Needed: 120,000 a year of the last gear in a small robot's wheel drive, which also carries the wheel.

Measure along the axle from the gear-side face of the first bearing, positive toward the gear.
- Two 688 ball bearings (8 × 16 × 5 mm) lie at 0 to −5 and −6 to −11 mm. Their inner rings turn with this part, without play.
- The driving pinion is nylon: 13 teeth, module 0.8, 20°, profile shift +0.3, at 24 mm centre distance, from 0.4 to 5.4 mm. The reduction is 47 to 13.
- Another gear sweeps over this one from 5.4 mm up.
- The wheel's hub fits on beyond −11 mm, with 4 mm of depth for its drive. One 2.9 mm thread-forming screw holds it, and it must not clamp the bearings.
- Torque 0.1 N m running, 0.5 N m peak. The wheel's load, up to 50 N in a knock, acts at −11.4 mm.
- Greased and closed in, at room temperature.

Acetal runs well against a nylon pinion and can be moulded in one piece with the axle, so no joint has to carry the torque between them. The gear has 47 teeth with a shift of −0.3 to match the pinion. Its face is 4.4 mm wide and ends 0.5 mm short of the gear above. At 0.5 N m the tooth load is 500/18.8 = 27 N, or about 20 MPa at the root.

The journal is 8.08 mm across, a light press in both bearings. Draft would leave one of them loose, so two jaws of the mould form it without any. A 10.4 mm shoulder bears on the first inner ring only.

Beyond the bearings a 4 mm stub has two flats, 6 mm apart, that drive the hub. At peak torque they see about 30 MPa at their edges. The screw pulls the hub against the stub's end, so the bearings stay free. A cored hole along the axis takes the screw and keeps the section even.

The part in CadQuery (millimetres):

```python
"""Axle gear. The axle lies along z, positive toward the gear; the brief's zero, the gear-side face of the first bearing, is at z = 1.6."""

import math
import cadquery as cq


def polar(radius, angle):
    return radius * math.cos(math.radians(angle)), radius * math.sin(math.radians(angle))


DRAFT = 0.6
LARGE = 2.9  # thread-forming screws
PILOT = {LARGE: 2.3}
WHEEL_STAGES = ((0.5, 12, 48), (0.7, 12, 48), (0.8, 13, 47))  # 57.8 to 1: 0.3 m/s at 4700 rpm
PRESSURE_ANGLE, SHIFT, BACKLASH = 20, 0.3, 0.18
CASE_WALL = 1.6
CASE_DEPTH = 11.5
JOURNAL_D = 8
BEARINGS_Z = (-3.4, -9.4)
STUB_FLATS, STUB_END = 6, -13.4
PLANE_1 = (2.1, 6.1)


def teeth(stage, z0, z1):
    """A stage's wheel with involute teeth, and with a gap on -x."""
    module, count, shift = stage[0], stage[2], -SHIFT
    alpha = math.radians(PRESSURE_ANGLE)
    pitch = module * count / 2
    base, root, tip = pitch * math.cos(alpha), pitch + module * (shift - 1.25), pitch + module * (shift + 1)
    middle = 0.6 * base + 0.4 * tip

    def involute(angle):
        return math.tan(angle) - angle

    def half(r):
        thickness = (math.pi / 2 + 2 * shift * math.tan(alpha) - BACKLASH / 2) / count
        return math.degrees(thickness + involute(alpha) - involute(math.acos(min(base / r, 1))))

    outline = cq.Workplane("XY", origin=(0, 0, z0))
    for k in range(count):
        turn = 360 / count * k + 180 + 180 / count
        start = polar(root, turn - half(base))
        outline = outline.lineTo(*start) if k else outline.moveTo(*start)
        outline = (
            outline.lineTo(*polar(base, turn - half(base)))
            .threePointArc(polar(middle, turn - half(middle)), polar(tip, turn - half(tip)))
            .lineTo(*polar(tip, turn + half(tip)))
            .threePointArc(polar(middle, turn + half(middle)), polar(base, turn + half(base)))
            .lineTo(*polar(root, turn + half(base)))
        )
    return outline.close().extrude(z1 - z0)


def drafted(d, z0, z1, draft=DRAFT):
    """A round body from z0 to z1. It has its size at z0, and narrows by the draft."""
    length = abs(z1 - z0)
    end = d / 2 - length * math.tan(math.radians(draft))
    return cq.Workplane(obj=cq.Solid.makeCone(d / 2, end, length, cq.Vector(0, 0, z0), cq.Vector(0, 0, z1 - z0)))


# A toothed rim on a web that is relieved from both sides
stage = WHEEL_STAGES[2]
z0, z1 = PLANE_1[0], PLANE_1[1] + 0.4
relief_d = stage[0] * (stage[2] - 3) - 3.6
wheel = (
    teeth(stage, z0, z1)
    .cut(drafted(relief_d, z0, z0 + 0.8, 5))
    .cut(drafted(relief_d, z1, z1 - 0.8, 5))
)

# The hub is widest in the middle of the web
hub_r = 10.4 / 2
middle_z = (z0 + z1) / 2
slope = math.tan(math.radians(5))
journal_r = (JOURNAL_D + 0.08) / 2  # without draft, so that it is tight in both bearings
axle = (
    cq.Workplane("XZ")
    .polyline([
        (0, z1),
        (hub_r, z1),
        (hub_r + (z1 - middle_z) * slope, middle_z),
        (hub_r - (z0 - CASE_WALL) * slope, CASE_WALL),
        (journal_r, CASE_WALL),
        (journal_r, BEARINGS_Z[1] + 0.12),
        (journal_r - 0.12, BEARINGS_Z[1]),
        (0, BEARINGS_Z[1]),
    ])
    .close()
    .revolve(360, (0, 0, 0), (0, 1, 0))
)

# two flats drive the hub, which is screwed against its end and leaves the bearings free
flat = STUB_FLATS / 2
flat_end = flat - (BEARINGS_Z[1] - STUB_END) * math.tan(math.radians(DRAFT))
flats = (
    cq.Workplane("YZ")
    .polyline([(-flat, BEARINGS_Z[1]), (flat, BEARINGS_Z[1]), (flat_end, STUB_END), (-flat_end, STUB_END)])
    .close()
    .extrude(JOURNAL_D, both=True)
)
stub = drafted(JOURNAL_D - 0.2, BEARINGS_Z[1], STUB_END).intersect(flats)

gear = (
    wheel.union(axle)
    .union(stub)
    .cut(drafted(PILOT[LARGE] + 0.1, STUB_END, -3))  # cored hole for a thread-forming screw, which narrows from the mouth
    .cut(drafted(3.6, -3, CASE_DEPTH, -DRAFT))
)

result = gear
```
